A small vacuum tank keeps a lifter's suction cups holding if the air supply fails. Its body is an aluminium tube, 55 mm outside with a 2 mm wall. Design the upper end that closes it.

With the tube's upper edge as datum, the end may rise no more than 20 mm, since an elbow and its hose must still fit beneath a lid. The elbow sits on the tube's axis and has an M5 thread with a 4 mm stud; the tank breathes through it. Nothing may stand out beyond the tube's outside.

The tank sees 0.9 bar below atmosphere and never any pressure. It has to stay tight for years. Two tanks go into each lifter, so 80 ends a year.

Vacuum presses on the end with 0.09 MPa x 2,043 mm² = 184 N, which is nothing for a disc of this size. Tightness decides the design, so the end is welded to the tube and made of weldable aluminium, 6061-T6, turned from bar.

The disc is 55 mm across, level with the tube's outside, and 6 mm thick, so it rises well under 20 mm. A spigot of 50.6 mm reaches 3 mm into the 51 mm bore. It centres the disc while the weld is laid round the joint. A 0.5 mm chamfer on its end helps it in.

The M5 thread runs right through the middle, 9 mm in all. That is more than the elbow's 4 mm stud needs, and being open at the bottom it serves as the air passage too, with no second drilling.

The model, in build123d:

```python
"""Tank head."""

import math
from collections import namedtuple
from build123d import *

UP = (Align.CENTER, Align.CENTER, Align.MIN)
NZ = (0, 0, -1)
Thread = namedtuple("Thread", "d pitch drill")
M5 = Thread(5, 0.8, 4.2)
LEAD_IN = 0.5
WELD_PLAY = 0.2
POINT = 140  # drill point
Bore = namedtuple("Bore", "at way d depth size reach flat countersink", defaults=(None, 0, False, 0))


def tapped(spot, thread, reach, depth=None, flat=False):
    return Bore(*spot, thread.drill, depth or math.ceil(reach + 2 * thread.pitch), thread, reach, flat)


TANK_D = 55
TANK_WALL = 2
TANK_END = 6
TANK_SPIGOTS = (7, 3)


def sink(bores):
    """Drills, taps and reams the part that is being built."""
    for b in bores:
        with Locations(Plane(b.at, z_dir=b.way)):
            Cylinder(b.d / 2, b.depth, align=UP, mode=Mode.SUBTRACT)
            if b.size:
                Cylinder(getattr(b.size, "d", b.size) / 2, b.reach, align=UP, mode=Mode.SUBTRACT)
            if b.countersink:
                Cone(b.countersink / 2, 0, b.countersink / 2, align=UP, mode=Mode.SUBTRACT)
            if not b.flat:
                with Locations((0, 0, b.depth)):
                    Cone(b.d / 2, 0, b.d / 2 / math.tan(math.radians(POINT / 2)), align=UP, mode=Mode.SUBTRACT)


def step(d, z0, z1, mode=Mode.ADD):
    """A round step on the z axis of the part that is being built."""
    with Locations((0, 0, z0)):
        Cylinder(d / 2, z1 - z0, align=UP, mode=mode)


def rim(part, d, at, axis=Axis.Z):
    """The round edges of diameter d at that place along the axis."""
    return part.edges().filter_by(GeomType.CIRCLE).filter_by(lambda e: abs(2 * e.radius - d) < 0.01 and abs(e.arc_center.dot(axis.direction) - at) < 0.01)


TANK_SPIGOT_D = TANK_D - 2 * TANK_WALL - 2 * WELD_PLAY
TANK_HEAD_BORE = tapped(((0, 0, TANK_END), NZ), M5, TANK_END + TANK_SPIGOTS[1] + 2)
spigot = TANK_SPIGOTS[1]
bore = TANK_HEAD_BORE

with BuildPart() as end:
    step(TANK_D, 0, TANK_END)
    step(TANK_SPIGOT_D, -spigot, 0)
    chamfer(rim(end, TANK_D, TANK_END) + rim(end, TANK_SPIGOT_D, -spigot), LEAD_IN)
    sink([bore])

result = end.part
```
